A bevel pinion on an upright shaft drives a crown wheel inside one arm of a tool holder. This part carries the shaft's lower bearings and lets the fitter set the pinion's height. Heights are measured up from the point where the two gear axes cross.

- The pinion is 27.8 mm across, with its back at 23.1. It must go in and out from above with this part.
- Needle bearing 18 x 26 x 16 at 24 to 40 takes 870 N of tooth force.
- Ball bearing 10 x 26 x 8 at 40 to 48 takes thrust only and must carry no side load.
- The arm has a 29 mm bore and, at 47.5, two M4 threads 20.5 mm either side of the axis.
- A gear above, 32.5 mm across, starts at 52.5. Its 14.5 mm hub reaches down to the ball bearing.
- Yearly quantity 300.

The pinion can only leave upward if everything round it leaves too, so the bearings sit in a cartridge slightly wider than the pinion. It is turned from 42CrMo4, because the wall is only 1.5 mm round the needles.

The body is 28.98 mm across and slides into the arm's bore. The needle bearing is pressed into 25.98 mm. The ball bearing's seat opens to 26.2 mm, so its outer ring floats sideways and takes thrust alone. A lip with a 22 mm opening holds that ring from above and lets the gear's hub through.

Two ears, 3 mm thick, rest at height 48 on 0.5 mm shims over the arm's threads. Changing the shims moves shaft and pinion together, without disturbing a press fit. The ears' top at 51 stays 1.5 mm under the gear.

The part in CadQuery (millimetres):

```python
"""Pinion sleeve."""

from math import acos, cos, sin
import cadquery as cq

PRESS = 0.02
SLIP = 0.02
GAP = 0.2  # the flange's round part is this much wider than the arm's bore
EDGE = 0.5
CLEARANCE = {2.5: 2.9, 3: 3.4, 4: 4.5, 5: 5.5, 6: 6.6}
PINION_ROOM = 29
B6000 = (10, 26, 8)
NK1816 = (18, 26, 16, 2.5)
PINION_BRG = 24
FREE_SEAT = 26.2
EAR_X = 20.5
EAR_R = 4.5
EAR_T = 3
SLEEVE_LIP = 22
THRUST_BRG = PINION_BRG + NK1816[2]
EAR_Z = THRUST_BRG + B6000[2]


def solid(outline):
    points = [(0, outline[0][1]), *[(d / 2, z) for d, z in outline], (0, outline[-1][1])]
    return cq.Workplane("XZ").polyline(points).close().revolve(360, (0, 0, 0), (0, 1, 0))


def lozenge():
    """The pinion sleeve's flange, anticlockwise."""
    r = (PINION_ROOM + GAP) / 2
    slope = acos((r - EAR_R) / EAR_X)
    x, y, far, near = r * cos(slope), r * sin(slope), EAR_X + EAR_R * cos(slope), EAR_R * sin(slope)
    return (
        cq.Workplane("XY", origin=(0, 0, EAR_Z))
        .moveTo(far, -near)
        .threePointArc((EAR_X + EAR_R, 0), (far, near))
        .lineTo(x, y)
        .threePointArc((0, r), (-x, y))
        .lineTo(-far, near)
        .threePointArc((-EAR_X - EAR_R, 0), (-far, -near))
        .lineTo(-x, -y)
        .threePointArc((0, -r), (x, -y))
        .close()
    )


PINION_SLEEVE = [(PINION_ROOM - SLIP - 2 * EDGE, PINION_BRG), (PINION_ROOM - SLIP, PINION_BRG + EDGE),
                 (PINION_ROOM - SLIP, EAR_Z)]
SLEEVE_BORE = [(NK1816[1] + EDGE, PINION_BRG), (NK1816[1] - PRESS, PINION_BRG + EDGE), (NK1816[1] - PRESS, THRUST_BRG - EDGE),
               (FREE_SEAT, THRUST_BRG), (FREE_SEAT, EAR_Z), (SLEEVE_LIP, EAR_Z), (SLEEVE_LIP, EAR_Z + EAR_T)]

ear_holes = (
    cq.Workplane("XY", origin=(0, 0, EAR_Z))
    .pushPoints([(-EAR_X, 0), (EAR_X, 0)])
    .circle(CLEARANCE[4] / 2)
    .extrude(EAR_T)
)

sleeve = (
    solid(PINION_SLEEVE)
    .union(lozenge().extrude(EAR_T))
    .cut(solid(SLEEVE_BORE))
    .cut(ear_holes)
)

result = sleeve
```
